Design the iron core for the coil of a small relay. It carries the flux from a yoke to a hinged armature and holds the bobbin in place. Lengths count from the yoke leg's rear face.

- Yoke leg: 1.8 thick, hole 3.5. The core is fixed here for good; behind the leg there is room 0.5 deep and 4.3 across.
- Bobbin: bore 4.8, front end at 16.5; the core must retain it.
- The closed armature lies in the plane at 17.5. Its hinge is in that plane, 10 mm above the core's axis. Open, it stands 0.42 off the plane at the axis.
- The coil gives 99 ampere-turns when hot. The armature needs 9 N mm to start, and must let go at 17 ampere-turns.
- Live springs pass below: no iron further than 4 mm under the axis at the pole.
- 1,000,000 a year.

A bare 4.5 mm shank is too small a pole: 99 ampere-turns over the gap would pull only about 0.4 N, or 4 N mm at the 10 mm lever. The core therefore gets a head 9.5 across, trimmed to 7 over two flats so that it ends 3.5 below the axis. Its 60 mm² pulls at most 1.7 N, or 17 N mm, against the 9 needed.

The head also traps the bobbin at 16.5. A pip on its face, 1.0 across and 0.05 high, touches the armature first. The gap that remains weakens the residual pull, so that the armature can let go; the release point is to be tested.

Cold heading in C10C forms head and pip without chips, and the flats are trimmed after. The tail, 3.5 across, passes through the leg and is riveted to a head 4.1 by 0.3, inside the room behind. The anvil under the pole holds the flats level and bears on the face around the pip, with a recess for the pip itself: upsetting the soft tail takes about 2.4 kN (9.6 mm² at 250 N/mm²), which on the pip's 0.8 mm² would be 3000 N/mm² and crush it. The steel needs an anneal, for its magnetism and for a soft tail.

The model, in build123d:

```python
"""Core. It stands along z, with the yoke leg's rear face at z = 0; in the relay it lies flat, with +x down.

YOKE_X and POLE_X are places in the relay; only the distance between them counts here.
"""

from build123d import *

YOKE_X = -12.1
YOKE_T = 1.8
POLE_X = 5.4
CORE_D, HEAD_D, HEAD_H, RESIDUAL, RESIDUAL_D = 4.5, 9.5, 1.0, 0.05, 1.0
HEAD_FLATS = 7.0  # over the two flats; held level in riveting, they end the head 3.5 below the axis, clear of the live springs
TAIL_D, RIVET_D, RIVET_H = 3.5, 4.1, 0.3


def level(z):
    return Plane.XY.offset(z)


def side(y):
    """The x-z plane at y; it extrudes toward -y."""
    return Plane.XZ.offset(-y)


def outline(plane, corners):
    with BuildSketch(plane) as sketch:
        Polygon(*[c[:2] for c in corners], align=None)
        for u, v, r in (c for c in corners if len(c) == 3 and c[2]):
            fillet(sketch.vertices().sort_by_distance((u, v, 0))[0], r)
    return sketch.sketch


def rect(plane, u0, u1, v0, v1, r=0):
    return outline(plane, [(u0, v0, r), (u1, v0, r), (u1, v1, r), (u0, v1, r)])


def centred(plane, w, h, r=0, at=(0, 0)):
    return rect(plane, at[0] - w / 2, at[0] + w / 2, at[1] - h / 2, at[1] + h / 2, r)


CORE_L = POLE_X - YOKE_X
CORE_BODY = [(TAIL_D / 2, YOKE_T), (CORE_D / 2, YOKE_T), (CORE_D / 2, CORE_L - HEAD_H), (HEAD_D / 2, CORE_L - HEAD_H),
             (HEAD_D / 2, CORE_L - RESIDUAL), (RESIDUAL_D / 2, CORE_L - RESIDUAL), (RESIDUAL_D / 2, CORE_L), (0, CORE_L)]

# A pip on the pole keeps a residual gap, so that the armature lets go
rivet = [(0, 0), (0.8, -RIVET_H), (RIVET_D / 2, -RIVET_H, 0.3), (RIVET_D / 2, 0), (TAIL_D / 2, 0)]
with BuildPart() as core:
    revolve(outline(side(0), rivet + CORE_BODY), Axis.Z)
    extrude(centred(level(0), HEAD_FLATS, 2 * HEAD_D), CORE_L, both=True, mode=Mode.INTERSECT)

result = core.part
```
